On the cheek of a robot's turning head, a bundle of cables 18 mm thick comes out of a 50 mm window and turns forward towards the arm. This cover shields the window and the turn from knocks and dust. Take the window's centre as datum, with x forward and z up. The flat machined face round it is about 125 mm long and 157 mm high, with rounded corners. It has M5 threads at (44, 67), (−43, −4) and (42, −31). A clip at (46, 29) holds the bundle with its middle 11 mm off the face, and the bundle leaves over the front edge at about that height. The arm swings past above z = 110. Make 300 a year.

The bundle needs room to turn from straight out to straight forward, so the cover is a deep shell, 48 mm high, whose rim follows the machined face. That depth and the rounded shape suit a sand casting in A356, with 4 mm walls and 1.2° of draft. The outer edge is rounded to 14 mm so that nothing catches on it.

The rim is cast 2.5 mm over and machined flat. A way through the front wall, 30 mm wide and 34 mm high, lets the 18 mm bundle out with about 6 mm on each side. Three inside bosses meet the M5 threads. Each is counterbored from outside until 8 mm is left under the screw head, so an M5 × 16 is long enough and the heads are sunk out of the way.

CAD program (CadQuery, mm):

```python
"""Head cover. Its rim is on z = 0, and z points out from the head's face; x is forward and y up, with the window's centre at (-36, 276)."""

import cadquery as cq

CLEAR = {3: 3.4, 4: 4.5, 5: 5.5, 6: 6.6, 8: 9, 10: 11, 12: 13.5, 16: 18}  # ISO 273, medium, except M16, which has 17.5 there
STOCK = 2.5  # left on a casting where it is machined
DRAFT = 1.2

HEAD_COVER_H = 48
HEAD_EXIT_Z = 305
HEAD_COVER = [(27, 232, 18), (27, 362, 18), (-22, 362, 24), (-68, 321, 40), (-100, 274, 24), (-86, 226, 24), (-45, 203, 24)]
HEAD_COVER_SCREWS = [(8, 343), (-79, 272), (6, 245)]
COVER_WALL = 4
EDGE = 14
BOSS = 9
NOTCH_TOP = 34  # of a cable way in the rim


def outline(points):
    """A flat outline through points (u, v) at the foot of the casting; a third number rounds that corner."""
    corners = [cq.Vector(u, v, -STOCK) for u, v, _ in points]
    face = cq.Face.makeFromWires(cq.Wire.makePolygon(corners, close=True))
    for corner, (_, _, radius) in zip(corners, points):
        vertex = min(face.Vertices(), key=lambda v: (v.Center() - corner).Length)
        face = face.fillet2D(radius, [vertex])
    return cq.Workplane("XY", origin=(0, 0, -STOCK)).add(face.outerWire()).toPending()


cover_outside = (
    outline(HEAD_COVER)
    .extrude(HEAD_COVER_H + STOCK, taper=DRAFT)
    .faces(">Z").edges().fillet(EDGE)
)

bosses = (
    cq.Workplane("XY", origin=(0, 0, -STOCK))
    .pushPoints(HEAD_COVER_SCREWS)
    .circle(BOSS - 0.5)
    .extrude(HEAD_COVER_H + STOCK, taper=-DRAFT)
)

notch = (
    cq.Workplane("XY", origin=(25, HEAD_EXIT_Z, -STOCK))
    .rect(30, 30)
    .extrude(NOTCH_TOP + STOCK, taper=DRAFT)
    .faces(">Z").edges().fillet(4)
)

cover_room = (
    outline(HEAD_COVER)
    .offset2D(-COVER_WALL)
    .extrude(HEAD_COVER_H - COVER_WALL + STOCK, taper=DRAFT)
    .faces(">Z").edges().fillet(EDGE - COVER_WALL)
    .cut(bosses)
    .union(notch)
)

# The rim is machined to z = 0
rim_stock = cq.Workplane("XY", origin=(-36, 276, -10)).box(300, 300, 10, centered=(True, True, False))

result = (
    cover_outside
    .cut(cover_room)
    .cut(rim_stock)
    .copyWorkplane(cq.Workplane("XY", origin=(0, 0, HEAD_COVER_H)))
    .pushPoints(HEAD_COVER_SCREWS)
    .cboreHole(CLEAR[5], 10, HEAD_COVER_H - 8)
)
```
